The feed box of a slow granulator needs a see-through front and top, so that the operator can spot a jam, and it must withstand sprues thrown by hooks that move at 0.44 m/s. It closes the edges of two upright panes, each 10 mm thick, whose outer faces are 295 mm apart; its outer line, as x and height in mm from the middle of the box's foot, must follow the neighbouring plates through (−143, 0), (−143, 79), (−217, 207), (−217, 489), (38, 674) and (64, 674). The foot drops into a steel collar whose inner face is at x −143.5, the room is indoors, and 300 are made a year.

Clear and tough together point to polycarbonate. A mould for a piece nearly 0.7 m tall is hard to repay at 300 a year, so I rout a flat blank and bend it hot over a form. One sheet makes all five faces, and there is no joint across the side that the sprues strike.

The sheet is 8 mm thick and 295 mm wide, flush with the panes' outer faces. Its four bends have an inside radius of 8 mm, equal to the thickness. Three turn the same way, and the lowest turns back to bring the foot upright into the collar.

Thirteen M3 screws on each side go into the middle of the panes' edges, mostly 58 mm apart. Their holes are counterbored 6.5 mm wide and 2.2 mm deep, so that heads and washers lie flush and 5.8 mm of plastic stays under them. The foot has no screws, and slides into the collar.

CAD program (CadQuery, mm):

```python
"""Hood. Heights count from the floor, so the box's foot lies at z = 541."""

import cadquery as cq

AXIS_Z = 435
CASE_HALF = 170
BLOCK_H = 105
COLLAR_Z = AXIS_Z + BLOCK_H
COLLAR_T = 20
COLLAR_PLAY = 0.5
BOX_X = 143
BOX_Z = COLLAR_Z + 1
BOX_LEFT = -217
NECK_Z = 1215
PANE_T = 10
HOOD_T = 8
PLATE_T = 2
PLATE_Y = CASE_HALF - COLLAR_T - COLLAR_PLAY
BOX_HALF = PLATE_Y - PLATE_T
CHUTE_HALF = BOX_HALF - PANE_T
NECK_LEFT = 65
HOOD = [(NECK_LEFT - 1, NECK_Z), (38, NECK_Z), (BOX_LEFT, 1030), (BOX_LEFT, 748), (-BOX_X, 620), (-BOX_X, BOX_Z)]
HOOD_SCREWS = [(0, [12]), (1, range(22, 260, 58)), (2, [*range(15, 200, 58), 265]), (3, [35, 110])]  # face, distances along it
HOOD_SCREW = 3
HOOD_SINK = (6.5, 2.2)
CLEAR = {3: 3.4, 4: 4.5, 5: 5.5, 6: 6.6, 8: 9, 10: 11, 12: 13.5}
Y = cq.Vector(0, 1, 0)
Z = cq.Vector(0, 0, 1)
SIDES = (-1, 1)


def inset(line, by):
    """An open line of points, moved to its left with mitred corners."""
    points = [cq.Vector(*p) for p in line]
    lefts = [Z.cross((b - a).normalized()) for a, b in zip(points, points[1:])]
    moved = [p + (m + n) * (by / (1 + m.dot(n))) for p, m, n in zip(points, [lefts[0], *lefts], [*lefts, lefts[-1]])]
    return [(p.x, p.y) for p in moved]


def bent(line, t, half):
    """A sheet that lies to the left of a line in XZ, bent at an inside radius of t, half to each side of y = 0."""
    points, inner = [cq.Vector(*p) for p in line], inset(line, t)
    sheet = cq.Workplane("XZ").polyline([*line, *reversed(inner)]).close().extrude(half, both=True)
    for k in range(1, len(line) - 1):
        left = (points[k] - points[k - 1]).cross(points[k + 1] - points[k]).z > 0
        radii = (2 * t, t) if left else (t, 2 * t)
        for (x, z), radius in zip((line[k], inner[k]), radii):
            sheet = sheet.edges(cq.selectors.NearestToPointSelector((x, 0, z))).fillet(radius)
    return sheet


def hood_holes(body):
    """The hood's sunk screw holes, in line with the middle of both panes."""
    for face, distances in HOOD_SCREWS:
        a, b = (cq.Vector(x, 0, z) for x, z in HOOD[face:face + 2])
        along = (b - a).normalized()
        outside = cq.Workplane(cq.Plane(origin=a, xDir=along, normal=Y.cross(along)))
        body = (
            body.copyWorkplane(outside)
            .pushPoints([(d, s * (CHUTE_HALF + PANE_T / 2)) for s in SIDES for d in distances])
            .cboreHole(CLEAR[HOOD_SCREW], *HOOD_SINK, depth=HOOD_T)
        )
    return body


hood = hood_holes(bent(HOOD, HOOD_T, BOX_HALF))

result = hood
```
